This part closes the rear of a rotating inspection camera against 10 m of water and plugs its 2.1 kg into a socket. From the socket's face, the bore is 28 mm to 19 mm deep, then 22 mm to 26.5 mm; at 12 mm deep a 5.5 mm lock dog reaches to 10.5 mm from the axis, with a 4 mm key opposite reaching to 11.8 mm, and a 16 × 7 mm contact insert with a 2 mm clocking peg, 6.8 mm off the axis, sits at the plug's tip. Ahead of the face are the camera's 70 mm tube with its 64 mm bore and, from 14.5 mm, three M3 threads on a 27 mm radius, one of them in line with the key, a 16 mm slip-ring flange ending at 3.5 mm, a turning spindle from 4.8 mm with a 26 mm nut from 5.5 mm, a motor shaft ending at 4.5 mm on a 23.6 mm radius, and a 1.8 mm lead from the centre to the tube's wall; 150 are needed a year.

Plug, flange and tube closure are concentric, so the cap is turned from bar in two chuckings. Aluminium 6061-T6 keeps the camera light.

The plug steps from 28 to 22 mm. An O-ring on the smaller tip seals beyond the lock and key, so neither opens a wet path to the contacts. A blind hole takes the dog, and a slot open at the step lets the key enter first. Behind the insert, a 13 mm room takes its solder joints.

The 70 mm flange covers the tube's end. A rim enters the 64 mm bore with an O-ring, and three countersunk M3 × 20 screws hold the joint. Their holes lead from the water into the dry tube, inside that O-ring, so the screws must be self-sealing ones with an O-ring under the head. The inner floor is at 3.5 mm, 1 mm below the motor shaft and 1.3 mm below the spindle. A central recess sets the slip ring's flange level with it.

The lead would foul the turning spindle if it lay on the floor. It runs in a 3.2 mm groove, deeper near the centre, which leaves 1.2 mm of flange beneath its outer part.

The part in build123d (millimetres):

```python
"""Neck cap."""

import math
from functools import cache
from build123d import *

SPIGOT_D = 28
PLUG_L = 26
INSERT_D = 16
INSERT_L = 7
LOCK_DEPTH = 12
PLUG_NOSE_D = 22
PLUG_NOSE_L = 7
PLUG_SEAL_AT = 3.5
WIRE_WAY = 9
DOG_D = 5.5
DOG_FLOOR = 10.5
KEY_W = 4.2
KEY_TIP = 11.8
PEG_R, PEG_D, PEG_L = 6.8, 2, 2  # clocks each insert to its key
TAIL_ROOM_D, TAIL_ROOM_L = 13, 6  # behind each insert, for its solder joints and their potting
NECK_D = 70
NECK_CAP_T = 4
NECK_ROOM = 64
CAP_FLOOR = 3.5
NECK_SCREWS = [(27 * math.cos(math.radians(a)), 27 * math.sin(math.radians(a))) for a in (30, 150, 270)]
ROLL_LEAD_ANGLE = 48
ROLL_LEAD_W = 3.2
CLEAR = {1.6: 1.8, 2: 2.4, 2.5: 2.9, 3: 3.4, 4: 4.5, 5: 5.5, 6: 6.6, 8: 9}  # ISO 273
FORE = (0, -1, 0)
AFT = (0, 1, 0)
DOWN = (0, 0, -1)
UP = (0, 0, 1)


def at(x, y, z, out=UP):
    """A place on a face that looks along out."""
    return Location(Plane((x, y, z), z_dir=out))


def on(points, z, out=UP):
    return [at(x, y, z, out) for x, y in points]


def half_section(*points):
    """A profile through (radius, z) points, to be revolved about z."""
    with BuildSketch(Plane.XZ) as section:
        with BuildLine():
            Polyline(*points, close=True)
        make_face()
    return section.sketch


@cache
def cutter(*points):
    return Solid.revolve(half_section(*points).face(), 360, Axis.Z)


def cut(places, *points):
    with Locations(*places):
        add(cutter(*points), mode=Mode.SUBTRACT)


def drill(places, d, depth):
    cut(places, (0, 0), (d / 2, 0), (d / 2, -depth), (0, -depth - 0.18 * d))


def bore(places, d, depth, lead=0):
    """A flat-bottomed seat, with a lead-in chamfer."""
    mouth = [(d / 2 + lead, 0), (d / 2, -lead)] if lead else [(d / 2, 0)]
    cut(places, (0, 0), *mouth, (d / 2, -depth), (0, -depth))


def countersink(places, m, depth, sunk=0):
    """For ISO 10642."""
    r, top = CLEAR[m] / 2, 1.12 * m
    cut(places, (0, 0), (top, 0), *([(top, -sunk)] if sunk else []), (r, r - top - sunk), (r, -depth), (0, -depth))


def slot(length, width, rotation=0):
    with BuildSketch() as outline:
        SlotOverall(length, width, rotation=rotation)
    return outline.sketch


LOCK = at(0, 0, -LOCK_DEPTH, AFT)
PLUG_PEG = at(PEG_R, 0, INSERT_L - PLUG_L, DOWN)


def plug_outline():
    """(radius, z) from the floor of the room behind the insert round the tip, up to the plug's full diameter."""
    r, nose, groove = SPIGOT_D / 2 - 0.03, PLUG_NOSE_D / 2 - 0.03, PLUG_SEAL_AT
    points = [(WIRE_WAY / 2, INSERT_L + TAIL_ROOM_L), (TAIL_ROOM_D / 2, INSERT_L + TAIL_ROOM_L), (TAIL_ROOM_D / 2, INSERT_L), (INSERT_D / 2, INSERT_L), (INSERT_D / 2, 0), (nose - 0.6, 0), (nose, 0.6), (nose, groove - 1), (nose - 1.1, groove - 1), (nose - 1.1, groove + 1), (nose, groove + 1),
              (nose, PLUG_NOSE_L), (r - 0.6, PLUG_NOSE_L), (r, PLUG_NOSE_L + 0.6)]
    return [(a, z - PLUG_L) for a, z in points]


def plug_features():
    """The hole for the lock screw's dog, the key's slot, and the hole for the insert's peg."""
    bore([LOCK * Pos(0, 0, SPIGOT_D / 2)], DOG_D + 0.1, SPIGOT_D / 2 - DOG_FLOOR)
    extrude(Plane((0, 0.3 - KEY_TIP, -LOCK_DEPTH - 4), x_dir=UP, z_dir=FORE) * slot(14, KEY_W), 5, mode=Mode.SUBTRACT)
    drill([PLUG_PEG], PEG_D, PEG_L)


SLIP_RING_AT = CAP_FLOOR - 2
ROLL_LEAD = Rot(0, 0, ROLL_LEAD_ANGLE)
CAP_GROOVES = [(12.6, -1), (28.4, 1.2)]  # reach, floor: under the slip ring's flange and the nut, then on towards the tube's wall


@cache
def make_neck_cap():
    r = NECK_ROOM / 2 - 0.03
    with BuildPart() as cap:
        revolve(half_section(*plug_outline(), (SPIGOT_D / 2 - 0.03, 0), (NECK_D / 2 - 0.5, 0), (NECK_D / 2, 0.5), (NECK_D / 2, NECK_CAP_T), (r, NECK_CAP_T), (r, 4.7), (r - 1.1, 4.7), (r - 1.1, 6.7), (r, 6.7), (r, 7.2), (r - 0.3, 7.5),
                             (r - 3, 7.5), (r - 3, CAP_FLOOR), (INSERT_D / 2, CAP_FLOOR), (INSERT_D / 2, SLIP_RING_AT), (WIRE_WAY / 2, SLIP_RING_AT)), Axis.Z)
        plug_features()
        countersink(on(NECK_SCREWS, 0, DOWN), 3, CAP_FLOOR)
        for reach, floor in CAP_GROOVES:
            extrude(ROLL_LEAD * Pos(reach / 2, 0, floor) * slot(reach, ROLL_LEAD_W), CAP_FLOOR - floor, mode=Mode.SUBTRACT)
    return cap.part


result = make_neck_cap()
```
